- What it does: closes the top of a bent box-section boom over its rear part and its knee, and carries the bending there.
- Coordinates: x runs from the foot pin along the line to the nose pin, y upward.
- Path of its outer face: straight from (0, 131) to (1359, 1006), round a 1,000 mm radius about (1900, 165), then straight from (2284, 1088) to (3080, 757). Other top plates join at both ends.
- Webs: two upright plates meet its underside, with outer faces 280 mm apart, and 284 mm at the knee. Each is fillet-welded along its outside.
- The lugs of a hydraulic cylinder are welded on its back, just ahead of the knee.
- Load: 160 kNm of bending at the knee, where the box is 645 mm deep.
- Quantity: 40 a year, for outdoor use.

This is a flange, so its area follows from the moment. If the flanges alone carry it, the force is 160 kNm / 633 mm = 253 kN. A strip of 300 x 12 mm then sees 70 MPa, which is moderate for S355 and leaves a reserve for the cylinder lugs' weld ends.

The 300 mm width also gives the webs' fillet welds a ledge of 10 mm on each side, 8 at the knee.

I make it as one laser-cut strip about 3.4 m long and roll the bend to 1,000 mm outside. Two flat plates mitred at the knee would put a cross weld where the moment is largest. The rolled strip keeps its joints at the two ends, away from the bend. There are no holes: everything on the boom's back is welded on.

The model, in CadQuery:

```python
"""Boom top rear."""

from math import asin, atan2, cos, dist, sin
import cadquery as cq

BOOM_L = 4600
BOOM_W = 300
BOOM_FLANGE_T = 12
BOOM_FOOT, BOOM_BACK, BOOM_NOSE = (0, 0, 110), (1900, 165, 1000), (BOOM_L, 0, 115)
WRAP_TAIL = 70
TOP_SPLICE = 3080


def tangent(a, b):
    """Where the line from circle a to circle b leaves the one and meets the other."""
    heading = atan2(b[1] - a[1], b[0] - a[0]) - asin((a[2] - b[2]) / dist(a[:2], b[:2]))
    return [(x - r * sin(heading), y + r * cos(heading)) for x, y, r in (a, b)]


def chain(circles):
    """The corners of a belt laid over three circles: line, arc, line."""
    first, middle, last = circles
    return tangent(first, middle) + tangent(middle, last)


def inset(circles, by):
    return [(x, y, r - by) for x, y, r in circles]


def on_line(a, b, x):
    """The place at x on the line from circle a to circle b, as a circle of no radius."""
    start, end = tangent(a, b)
    return x, start[1] + (end[1] - start[1]) * (x - start[0]) / (end[0] - start[0]), 0


BOOM_TOP_REAR = (
    on_line(BOOM_FOOT, BOOM_BACK, WRAP_TAIL - 70),
    BOOM_BACK,
    on_line(BOOM_BACK, BOOM_NOSE, TOP_SPLICE),
)
circles = BOOM_TOP_REAR
thickness = BOOM_FLANGE_T
width = BOOM_W

outer, inner = chain(circles), chain(inset(circles, thickness))

result = (
    cq.Workplane("XY")
    .moveTo(*outer[0])
    .lineTo(*outer[1])
    .tangentArcPoint(outer[2], relative=False)
    .lineTo(*outer[3])
    .lineTo(*inner[3])
    .lineTo(*inner[2])
    .tangentArcPoint(inner[1], relative=False)
    .lineTo(*inner[0])
    .close()
    .extrude(width / 2, both=True)
)
```
